When a crane moves a wire saw, a worker steadies it with a tag line hooked to the wheel guard. This part is the eye for that hook, whose steel is up to 30 mm thick. It stands on the outer face of the guard's 4 mm steel sheet, which slopes down and rearward at 45° for 213 mm from its top edge and then bends to the vertical. The eye may not rise above that top edge, the machine's highest point, or reach further back than the vertical leg, 151 mm behind the edge. A hand pull of 500 N can come from any side; the machine never hangs from it. It stays outdoors in slurry. Yearly need: 200.

The space behind a 45° slope, under a level limit and ahead of an upright one, is a right-angled triangle, so the plate is one too. Its two legs are 122 mm and its long side, 173 mm, lies on the sheet. That gives a long weld on thin material, which spreads a sideways pull. Its top stays 2 mm below the sheet's edge, and its back 27 mm ahead of the vertical leg.

The hole is 34 mm, for a 30 mm hook. The free corner is rounded to 36 mm about the same centre, which leaves an even 19 mm of steel round the outside. In 6 mm plate, 500 N sideways, 52 mm above the weld, gives 500 × 52 / (173 × 6² / 6) = 25 MPa, so strength doesn't set the thickness. S235 welds to the guard without care, and laser cutting makes outline and eye at once, with no bend.

CAD program (CadQuery, mm):

```python
"""Guard lug, seen from the side: x runs rearward and y up, and the top edge of the guard's sheet is at (-193, 875)."""

import cadquery as cq

guard_line = [(-193, 875), (-42, 724), (-42, 470)]
lug_t = 6
lug_corner = (-69, 873)
lug_hole_d = 34

(y0, z0), (y, z) = guard_line[0], lug_corner
result = (
    cq.Workplane("XY")
    .moveTo(y0 + z0 - z, z)
    .lineTo(y - 36, z)
    .tangentArcPoint((y, z - 36), relative=False)
    .lineTo(y, z0 - (y - y0))
    .close()
    .moveTo(y - 36, z - 36)
    .circle(lug_hole_d / 2)
    .extrude(lug_t)
)
```
